When a robot's water tank slides home, something must hold it there until the owner pulls. Datum: floor under the robot's centre, x forward, z up; mm.
- Mounting face: the robot's underside, z 12, with two screw pilots at x -80, y ±5.
- Behind x -83.5, as far as x -104, a hollow 19 wide gives 2 of room above that face.
- Tank: two ribs, 2 wide, at y ±3. Home, their tops lie at x -100, z 10. Their front slope is 25 degrees, their rear slope 55 degrees.
- The tank enters toward +x with at most 12 N and leaves with at most 25 N.
- The tank's floor below is at z 4.5; do not touch it.
- Splashes of water, and use every day for years.
- 60,000 a year.

A flat spring that is also its own catch needs one piece and no metal to rust. Acetal suits it: springy, slippery and untroubled by water.

The strip is 18 mm wide and 1.5 mm thick, and bends over 18.6 mm from the hollow's edge to its nose. The nose reaches z 8.5, so the ribs lift it by 1.5 mm. That strains the root by 3 x 1.5 x 1.5 / (2 x 18.6²) = 1 per cent, which acetal bears repeatedly. With a modulus of 2,700 MPa the lift takes 9.6 N.

On the 25 degree slope this means about 7 N to push in, at a friction of 0.2. On the way out the 55 degree slope lifts the nose by only 1.1 mm, up to the nose's chamfer, and that takes 7 N: it means 10 N without friction and 16 N with it. The chamfer, at 42 degrees, does the last 0.4 mm with less. The nose is 12 mm wide, so it covers both ribs, and its edge is chamfered.

CAD program (CadQuery, mm):

```python
"""Tank latch."""

import cadquery as cq

SMALL_CLEAR = 2.5
SIDES = (-1, 1)  # right, left
UNDER_Z = 12
DETENT_X, CATCH_X, CATCH_Z, CATCH_W = -100, -80, 10.5, 18


def pair(x, y):
    return [(x, side * y) for side in SIDES]


CATCH_SCREWS = pair(CATCH_X, 5)


def make_tank_latch():
    tip = DETENT_X - 2.1
    x0, x1 = tip - 1.2, CATCH_X + 3.5
    plate = (
        cq.Workplane("XY", origin=(0, 0, CATCH_Z))
        .center((x0 + x1) / 2, 0)
        .rect(x1 - x0, CATCH_W)
        .extrude(UNDER_Z - CATCH_Z)
        .edges("|Z")
        .fillet(1.5)
        .faces(">Z")
        .workplane(origin=(0, 0, UNDER_Z))
        .pushPoints(CATCH_SCREWS)
        .hole(SMALL_CLEAR)
    )
    nose = (
        cq.Workplane("XZ", origin=(tip, 0, 0))
        .polyline([(-0.8, CATCH_Z), (-0.7, 8.9), (-0.25, 8.5), (0.25, 8.5), (0.7, 8.9), (0.8, CATCH_Z)])
        .close()
        .extrude(6, both=True)
    )
    return plate.union(nose)


result = make_tank_latch()
```
